- Turns a small brass wheel from a motor shaft, so that two angle sensors together tell which turn the motor is in. It carries no useful load.
- Wheel: 44 teeth, module 0.4, 20° pressure angle, 2 mm wide, its axis 17.4 mm from the shaft's.
- Shaft end: knurled, 10.08 mm across, 3 mm long. A bearing's inner ring begins 0.5 mm further in.
- Already on its shaft, the part must pass through an 18.5 mm hole.
- Up to 3,500 rpm, both ways, with no oil supply, at -20 to 40 °C outside and warmer by the motor.
- Needed: 36 a year.

The centre distance gives 2 × 17.4 / 0.4 = 87 teeth in all, so this gear has 43. The wheel then falls one tooth behind in each turn, and the pair of angles repeats only after 44 turns.

The tip circle is 0.4 × 45 = 18 mm, which passes the 18.5 mm hole with 0.25 mm all round.

Acetal runs dry against brass, and the load is only a tiny bearing's drag. Its 10 mm bore is pressed on the knurl with 0.08 mm of interference. At 60 K above room temperature the plastic outgrows an aluminium shaft by about 0.05 mm, so some grip remains.

It is 3 mm wide, the length of the knurl, and covers the 2 mm wheel. The teeth are thinned slightly for backlash, so the mesh does not bind. The blank is turned, then hobbed on its bore so that the teeth run true to the shaft.

CAD program (CadQuery, mm):

```python
"""Counter pinion. Pressed on the knurled end of the rotor shaft; it passes the lip of the rear bearing's seat, the 18.5 mm hole.
The shaft's end lies at z = -92.5, and the motor toward +z."""

from math import acos, cos, degrees, radians, sin, tan
import cadquery as cq

EDGE = 0.3  # this part's bore has 0.3
SHAFT_END = -92.5
COUNTER_MODULE = 0.4
PINION_TEETH = 43
PRESSURE_ANGLE = 20
BACKLASH = 0.05
PINION_W = 3
PINION_BORE = 10


def polar(r, angle, x=0, y=0):
    return x + r * cos(radians(angle)), y + r * sin(radians(angle))


def spur_gear(teeth):
    """The outline of a gear of the turn counter, with a tooth on +x. Each flank is the arc through three points of its involute."""
    pitch = COUNTER_MODULE * teeth / 2
    base, root, tip = pitch * cos(radians(PRESSURE_ANGLE)), pitch - 1.25 * COUNTER_MODULE, pitch + COUNTER_MODULE

    def involute(r):
        return degrees(tan(acos(base / r)) - acos(base / r))

    flank = [(r, 90 / teeth - degrees(BACKLASH / 2 / pitch) + involute(pitch) - involute(r)) for r in (root, pitch, tip)]
    outline = cq.Workplane("XY", origin=(0, 0, SHAFT_END)).moveTo(*polar(root, -flank[0][1]))
    for k in range(teeth):
        rising, falling = ([polar(r, 360 * k / teeth + side * half) for r, half in flank] for side in (-1, 1))
        outline = (
            outline.threePointArc(rising[1], rising[2])
            .threePointArc(polar(tip, 360 * k / teeth), falling[2])
            .threePointArc(falling[1], falling[0])
        )
        if k < teeth - 1:
            outline = outline.lineTo(*polar(root, 360 * (k + 1) / teeth - flank[0][1]))
    return outline.close()


pinion = (
    spur_gear(PINION_TEETH)
    .extrude(PINION_W)
    .faces(">Z")
    .workplane(origin=(0, 0, 0))
    .cskHole(PINION_BORE, PINION_BORE + 2 * EDGE, 90)  # a bore with a lead-in
)

result = pinion
```
